A small brushed motor in a toy robot drives two gear trains from one pinion. Design that pinion; 300,000 a year.

All distances run from the motor's face toward the shaft's end. The shaft is smooth steel, 2 mm in diameter and 9 mm long. A bearing boss, 6.1 mm across, stands 1.6 mm out. A fixed housing wall begins at 6.1 mm, with a hole for the shaft.

Two acetal wheels, module 0.5, 20°, with profile shift −0.35, mesh with it:
- 50 teeth, 15 mm below the shaft, from 2.0 to 4.0 mm, for a 5:1 reduction;
- 40 teeth, 12.5 mm above it, from 3.5 to 5.5 mm, for 4:1.

The motor runs at 12,000 rpm and gives 0.7 N mm, with 1.1 N mm at peak. Noise matters, since this is the fastest mesh in the toy. There is grease, and no key or flat on the shaft.

Both ratios and centre distances give 10 teeth. At 20° so few teeth would be undercut at their roots, so they take a shift of +0.35, which matches the wheels' −0.35 and keeps the centres.

The load is tiny: 1.1 / 2.5 = 0.44 N at the pitch circle. Speed, noise and grip on the shaft decide the rest. I choose PA6, injection moulded. It damps the mesh, runs well against acetal, and is tough enough to stay stretched on a smooth shaft. The bore is 1.96 mm, a press of 0.04 mm, with about 1 mm of wall up to the tooth roots. A short lead-in at each end starts it straight.

It is 3.6 mm long, from 1.8 to 5.4 mm. That covers the lower wheel fully and all but 0.1 mm of the upper one. It clears the motor's boss by 0.2 mm. The other end is 0.7 mm from the wall, so the moulding gate goes there and its remnant cannot rub.

CAD program (CadQuery, mm):

```python
"""Motor pinion. y = 0 is its gated end, 5.4 mm from the motor's face, and y runs back toward the motor."""

import math
import cadquery as cq

MODULE = 0.5
PRESSURE_ANGLE = 20
SHIFT = 0.35
BACKLASH = 0.1
PINION_TEETH = 10
PIN_D = 2
PRESS = 0.04
MOTOR_PINION_Y = (-9.3, -5.7)  # its place in the toy, where the motor's face lies at y = -3.9; the gated end, at -9.3, looks away from the motor and stands clear of the housing wall


def involute(angle):
    return math.tan(angle) - angle


def half_tooth(radius, teeth, module, shift):
    """Half the angle that a tooth takes at a radius."""
    alpha, pitch = math.radians(PRESSURE_ANGLE), module * teeth / 2
    thick = module * (math.pi / 2 + 2 * shift * math.tan(alpha) - BACKLASH)
    return thick / (2 * pitch) + involute(alpha) - involute(math.acos(min(1, pitch * math.cos(alpha) / radius)))


def spur(teeth, y0, y1, shift=0.0, first=90.0, module=MODULE):
    """Involute teeth from y0 to y1, the first at that angle from x."""
    pitch = module * teeth / 2
    root, tip = pitch + module * (shift - 1.25), pitch + module * (shift + 0.9)
    start = max(root, pitch * math.cos(math.radians(PRESSURE_ANGLE)))
    spot = lambda r, a: (r * math.cos(a), r * math.sin(a))
    half = lambda r: half_tooth(r, teeth, module, shift)
    foot, step = half(start), 2 * math.pi / teeth

    outline = cq.Workplane("XZ", origin=(0, y0, 0)).moveTo(*spot(root, math.radians(first) - foot))
    for k in range(teeth):
        middle = math.radians(first) + k * step
        up, down = ([spot(r, middle + way * half(r)) for r in (start, (start + tip) / 2, tip)] for way in (-1, 1))
        if start > root:
            outline = outline.lineTo(*up[0])
        outline = outline.threePointArc(up[1], up[2]).lineTo(*down[2]).threePointArc(down[1], down[0])
        if start > root:
            outline = outline.lineTo(*spot(root, middle + foot))
        outline = outline.threePointArc(spot(root, middle + step / 2), spot(root, middle + step - foot))
    return outline.close().extrude(y0 - y1)


def bore(d, y0, y1, lead=0.25):
    """A through hole on the y axis with a lead-in at each end."""
    r = d / 2
    profile = [(0, y0 - 0.1), (r + lead + 0.1, y0 - 0.1), (r, y0 + lead), (r, y1 - lead), (r + lead + 0.1, y1 + 0.1), (0, y1 + 0.1)]
    return cq.Workplane("XY").polyline(profile).close().revolve(360, (0, 0, 0), (0, 1, 0))


length = MOTOR_PINION_Y[1] - MOTOR_PINION_Y[0]
result = spur(PINION_TEETH, 0, length, SHIFT).cut(bore(PIN_D - PRESS, 0, length, 0.2))
```
